- The moving block of a robot wrist: it holds the swing drive and turns ±90° about y. Datum: where swing axis x and bend axis y cross; z points to the hand.
- Swing drive: 56 x 46 mm, output face x 22, four M3 threads behind on a 38 mm circle, a 15.6 x 6 mm plug at the rear, +y side.
- Two pivot pins on y: 13.8 mm spigots 3 long, 31 mm flanges seated at y ±33.5, four M3 screws each on 22 mm.
- Steel lever, 4 mm thick, y −26.7 to −30.7, z −12.6 to −29.5, 36.4 wide: two M3 screws at x ±5.5, z −24.2, two 4 mm pins at x ±14, z −25. It brings 12 N m from two links, which sweep past beyond y −30.85, no nearer to the y axis than 16.5 mm. Their M4 screws, at x ±14.1, z −16.9, stand 0.7 mm out of the lever's back.
- A lead coils round the output up to x 29; the hand's arm passes beyond.
- Room: 44 mm radius about y, 40 beyond y ±23.
- Yearly need: 100.

The drive nearly fills the space, so the housing is a sleeve around it: 63 mm outside and 56.5 inside, which leaves 3.25 mm of wall over most of its girth. A 5 mm closed end takes the drive's four rear screws. It is printed solid in PETG, standing on that end, so the bore is upright.

Flat bosses 31 mm across carry the pivot pins. Each has a bored 14 mm socket and four threaded inserts.

The lever sits in a fitted pocket with a thickened wall behind it. Its two pins, 28 mm apart, take 12 / 0.028 = 429 N each while the wrist is straight. The worst bend is about 15°: if both links give alike, their forces then leave a push of 255 N, half on each pin, and a twist of 10.4 N m about the pins, 370 N on each. Together that is 494 N on the worse pin. With about 7.5 mm of full contact that is 494 / (4 × 7.5) = 16 MPa, so the pin holes are made 9 mm deep. The screws only hold the lever down.

Past the drive's face the sleeve goes on to x 29 as a rim round the coiled lead, with a window for the lead and holes for ties. A slot on the +y side passes the plug.

CAD program (CadQuery, mm):

```python
"""Wrist housing."""

import math
import cadquery as cq

CLEAR = {2: 2.4, 3: 3.4, 4: 4.5}  # clearance holes
SINK_D = 6.9  # 90 degree countersink for ISO 10642 M3
INSERT_L = 4  # heat-set inserts, in holes 1 wider than their thread
LEAD_IN = 0.5
DOWEL_D = 4
DOWEL_TIGHT = 0.03
DEEP_DOWEL_HOLE = 9
SMALL_D, SMALL_L = 56, 46  # DM-J4310 mounting sizes
REAR_PCD = 38
PLUG_W = 15.6
PLUG_H = 6
BORE_PLAY = 0.5
J6_Y, J7_X = -18, 22
WRIST_GAP = 37
WRIST_SPLIT = -30.5
PIN_SPIGOT_D = 14
PIN_SPIGOT_L = 3
PIN_COLLAR_L = 1
PIN_FLANGE_D, PIN_FLANGE_T, PIN_PCD = 31, 2.5, 22  # at 90 degrees of bend the links push with 710 N, about 650 N of it on the pin at -y
BOSS_Y = WRIST_GAP - PIN_COLLAR_L - PIN_FLANGE_T
HOUSING_R, HOUSING_X, HOUSING_EDGE = 31.5, (-29, 29), 8
RIM_X = 23.3
RIM_WINDOW = 42
RIM_TIE = 3
TIE_HOLES = [(-23, 40), (-24, -40)]  # x, and angle from +y toward -z
CRANK_R = 22
CRANK_SPREAD = 40
CRANK_TOP = 12.7
LEVER_SIDE = [(-16.3, 5, 3), (-12.6, 11, 3), (-12.6, 18.2, 2), (-29.5, 18.2, 4)]  # half the steel lever that takes the links' 550 N into the housing
LEVER_T, LEVER_SCREWS, LEVER_DOWELS, LEVER_PLAY, LEVER_WALL = 4, [(-24.2, 5.5), (-24.2, -5.5)], [(-25, 14), (-25, -14)], 0.2, 2
FAR = 80


def polar(r, angle):
    return r * math.cos(math.radians(angle)), r * math.sin(math.radians(angle))


def turned(profile):
    """Revolves (r, z) corners about the z axis; the profile is closed along that axis."""
    corners = [(0, profile[0][1]), *profile, (0, profile[-1][1])]
    return cq.Workplane("XZ").polyline(corners).close().revolve(360, (0, 0, 0), (0, 1, 0)).val()


def placed(places, tool):
    """The tool at each point of a workplane, its z axis along the normal."""
    return places.eachpoint(lambda loc: tool.moved(loc), True)


def seat(d, depth):
    """A bore from its floor to its mouth, with a lead-in."""
    return turned([(d / 2, -depth), (d / 2, -LEAD_IN), (d / 2 + LEAD_IN, 0), (d / 2 + LEAD_IN, 0.1)])


def countersunk(grip, reach=0.5):
    return turned([(CLEAR[3] / 2, -grip), (CLEAR[3] / 2, (CLEAR[3] - SINK_D) / 2 - 0.1), (SINK_D / 2, -0.1), (SINK_D / 2, reach)])


def insert_hole(m, depth, length=INSERT_L):
    return turned([((m + 0.3) / 2, -depth), ((m + 0.3) / 2, -length), ((m + 1) / 2, -length), ((m + 1) / 2, 0.2)])


def on_lever(points):
    """Lever points (z, x) on the floor of its pocket."""
    return cq.Workplane("XZ", origin=(0, LEVER_Y, 0)).pushPoints([(x, z) for z, x in points])


CRANK_PINS = [polar(CRANK_R, 180 + side * CRANK_SPREAD) for side in (1, -1)]
LEVER_Y = J6_Y - CRANK_TOP + LEVER_T
PIN_AT = [cq.Workplane("ZX", origin=(0, BOSS_Y, 0)), cq.Workplane("XZ", origin=(0, -BOSS_Y, 0))]

rear, flat = J7_X - SMALL_L, WRIST_SPLIT + 0.3

lever_corners = [(x, z) for z, x, r in LEVER_SIDE] + [(-x, z) for z, x, r in reversed(LEVER_SIDE)]
lever = cq.Workplane("XZ", origin=(0, LEVER_Y, 0)).polyline(lever_corners).close().extrude(LEVER_T)
for z, x, r in LEVER_SIDE:
    for side in (1, -1):
        corner = (side * x, LEVER_Y - LEVER_T / 2, z)
        lever = lever.edges(cq.selectors.NearestToPointSelector(corner)).fillet(r)


def lever_block(grown, depth):
    """The lever's outline, grown, from its outer face into the housing."""
    return lever.faces("<Y").wires().toPending().offset2D(grown).extrude(-depth, combine=False)


# the rear edge slopes up to edge_x and is rounded there over a length of bend to each side
edge_x = HOUSING_X[0] + HOUSING_EDGE - 2
slope = math.atan2(HOUSING_EDGE, HOUSING_EDGE - 2)
bend = HOUSING_EDGE * math.tan(slope / 2)
housing = (
    cq.Workplane("XY")
    .moveTo(HOUSING_X[0], 0)
    .lineTo(HOUSING_X[0], HOUSING_R - HOUSING_EDGE)
    .lineTo(edge_x - bend * math.cos(slope), HOUSING_R - bend * math.sin(slope))
    .tangentArcPoint((edge_x + bend, HOUSING_R), relative=False)
    .lineTo(HOUSING_X[1] - 1, HOUSING_R)
    .tangentArcPoint((HOUSING_X[1], HOUSING_R - 1), relative=False)
    .lineTo(HOUSING_X[1], 0)
    .close()
    .revolve(360, (0, 0, 0), (1, 0, 0))
)

# the lever's pocket and its wall
housing = housing.union(lever_block(LEVER_WALL, LEVER_T + 20))
housing = housing.cut(cq.Workplane("XY").box(2 * FAR, 2 * FAR, 2 * FAR).translate((0, flat - FAR, 0)))
housing = housing.union(cq.Workplane("XZ").circle(PIN_FLANGE_D / 2).extrude(BOSS_Y, both=True))
housing = housing.cut(lever_block(LEVER_PLAY, LEVER_T))
housing = housing.cut(placed(on_lever(LEVER_SCREWS), insert_hole(3, 5)))
housing = housing.cut(placed(on_lever(LEVER_DOWELS), seat(DOWEL_D - DOWEL_TIGHT, DEEP_DOWEL_HOLE)))
housing = housing.cut(on_lever(CRANK_PINS).circle(CLEAR[4] / 2).extrude(-1.3))

bore = cq.Workplane("YZ", origin=(HOUSING_X[1], 0, 0)).pushPoints([(0, 0)])
housing = housing.cut(placed(bore, seat(SMALL_D + BORE_PLAY, HOUSING_X[1] - rear)))

for place in PIN_AT:
    housing = housing.cut(placed(place.pushPoints([(0, 0)]), seat(PIN_SPIGOT_D, PIN_SPIGOT_L + 0.3)))
    housing = housing.cut(placed(place.polarArray(PIN_PCD / 2, 45, 360, 4), insert_hole(3, 4.5)))

rear_screws = cq.Workplane("ZY", origin=(HOUSING_X[0], 0, 0)).polarArray(REAR_PCD / 2, 45, 360, 4)
housing = housing.cut(placed(rear_screws, countersunk(rear - HOUSING_X[0])))

# passes the plug
housing = housing.cut(
    cq.Workplane("XY").box(PLUG_H + 1, FAR, PLUG_W + 1).translate((rear + (PLUG_H + 1) / 2, FAR / 2, 0))
)

for x, a in TIE_HOLES:
    out = cq.Plane(origin=(x, 0, 0), xDir=(1, 0, 0), normal=(0, *polar(1, -a)))
    housing = housing.cut(
        cq.Workplane(out).workplane(offset=SMALL_D / 2 - 1).circle(3 / 2).extrude(HOUSING_R + 1 - (SMALL_D / 2 - 1))
    )

housing = housing.cut(
    cq.Workplane("YZ", origin=(RIM_X - 1, 0, 0))
    .center(FAR / 2, 0)
    .rect(FAR, 20)
    .extrude(FAR)
    .rotate((0, 0, 0), (1, 0, 0), RIM_WINDOW)
)
housing = housing.cut(
    cq.Workplane("ZX", origin=((RIM_X + HOUSING_X[1]) / 2 - 1, 0, 0))
    .circle(3 / 2)
    .extrude(FAR)
    .rotate((0, 0, 0), (1, 0, 0), RIM_TIE)
)

result = housing
```
